About 2 kg of control electronics must stand upright behind the end door of an indoor vehicle, all reached from the front. The carrier is fixed to two frame tubes by M5 screws, 100 mm either side of the centreline, in rows 473 mm apart. Heights from the lower row: a 160 × 100 mm circuit board on six standoffs, at 0 and ±75 mm across, at 123 and 213; two sensor hubs 180 mm off centre, each with M4 screws at 76 and 254; a mounting rail with M4 screws at ±167 mm, at 298. A cable duct passes along each side, 400 mm apart, and takes an M4 screw at 281, 14.3 mm in front of the tubes' faces. The chassis plate lies 15 mm below the lower screws. 120 a year.

Everything has to be fitted from the front, so the threads must be in the sheet itself. I use 2 mm galvanised steel with pressed-in M4 nuts for the hubs, rail and ducts, and pressed-in standoffs for the board. No one needs to reach behind it.

The plate is 400 mm wide, exactly the space between the ducts, and 498 mm high, which leaves 3 mm above the chassis. Both long edges are folded forward by 26 mm overall. These returns stiffen the tall sheet, and the ducts are screwed to them, so no brackets are needed.

It is laser-cut with the 5.5 mm holes for the frame screws, then folded. The holes for nuts and standoffs are drilled.

The part in FreeCAD (millimetres):

```python
"""Control plate, seen from the front.

x = 0 is the centreline, y is the height above the floor (the lower frame screws lie at y = 157), z = 0 is the sheet's front face.
"""

import FreeCAD as App
import Part
from FreeCAD import Vector

TUBE = 30
BASE_Z = 136
BASE_T = 6
BASE_TOP, FRAME_TOP = BASE_Z + BASE_T, 645
RAIL_Z = FRAME_TOP - TUBE / 2
LOW_Z = BASE_TOP + TUBE / 2
CROSS_X = 266.7
PLATE_T, PLATE_Y, PLATE_Z, PLATE_RETURN, PLATE_SCREW_Y = 2, 200, (BASE_TOP + 3, FRAME_TOP - 2), 26, 100
PLATE_X = CROSS_X + TUBE / 2 + PLATE_T
DUCT_SCREW = (296, 438)
DIN_Z = 455
DIN_SCREWS = 334
HUB_AT = ((-180, 322), (180, 322))
HUB_SCREWS = 178
BOARD_AT = (0, 325)
STANDOFF_D = 4.2
BOARD_HOLES = [(x, y) for x in (-75, 0, 75) for y in (-45, 45)]
CLEAR = {3: 3.4, 4: 4.5, 5: 5.5, 6: 6.6, 8: 9, 10: 11, 12: 13.5}
CLINCH = {3: (4.2, 6.3, 1.5), 4: (5.4, 7.9, 2), 5: (6.4, 8.7, 2), 6: (8.7, 11, 4)}  # self-clinching nuts: hole, body, height


def pair(pitch, centre=(0, 0), upright=False):
    return [(centre[0], centre[1] + s * pitch / 2) if upright else (centre[0] + s * pitch / 2, centre[1]) for s in (-1, 1)]


def rounds(d, span, points=((0, 0),), axis="Z"):
    """Cylinders over a span of one axis, at points given on the other two."""
    start, length = min(span), abs(span[1] - span[0])
    if axis == "X":
        return [Part.makeCylinder(d / 2, length, Vector(start, a, b), Vector(1, 0, 0)) for a, b in points]
    return [Part.makeCylinder(d / 2, length, Vector(a, b, start)) for a, b in points]


def block(half_width, bottom, top, r):
    """A block as long as the plate, with its two long lower edges rounded."""
    box = Part.makeBox(2 * half_width, PLATE_Z[1] - PLATE_Z[0], top - bottom, Vector(-half_width, PLATE_Z[0], bottom))
    edges = [
        e for e in box.Edges
        if abs(e.CenterOfMass.z - bottom) < 1e-6 and abs(abs(e.CenterOfMass.x) - half_width) < 1e-6
    ]
    return box.makeFillet(r, edges)


PLATE_SCREWS = [p for z in (LOW_Z, RAIL_Z) for p in pair(2 * PLATE_SCREW_Y, (0, z))]
HUB_HOLES = [p for at in HUB_AT for p in pair(HUB_SCREWS, at, upright=True)]
DIN_HOLES = pair(DIN_SCREWS, (0, DIN_Z))
PLATE_NUTS = [*HUB_HOLES, *DIN_HOLES]
STANDOFFS = [(BOARD_AT[0] + x, BOARD_AT[1] + y) for x, y in BOARD_HOLES]
DUCT_HOLE = (DUCT_SCREW[1], DUCT_SCREW[0] - PLATE_X)


def electrical_plate():
    top = PLATE_RETURN - PLATE_T
    outside = block(PLATE_Y, -PLATE_T, top, 2 * PLATE_T)
    inside = block(PLATE_Y - PLATE_T, 0, top, PLATE_T)
    plate = outside.cut(inside)
    holes = rounds(CLEAR[5], (-PLATE_T, 0), PLATE_SCREWS)
    holes += rounds(CLINCH[4][0], (-PLATE_T, 0), PLATE_NUTS)
    holes += rounds(CLINCH[4][0], (-PLATE_Y, PLATE_Y), [DUCT_HOLE], "X")
    return plate.cut(holes)


plate = electrical_plate()
plate = plate.cut(rounds(STANDOFF_D, (-PLATE_T, 0), STANDOFFS))

result = plate
Part.show(result)
```
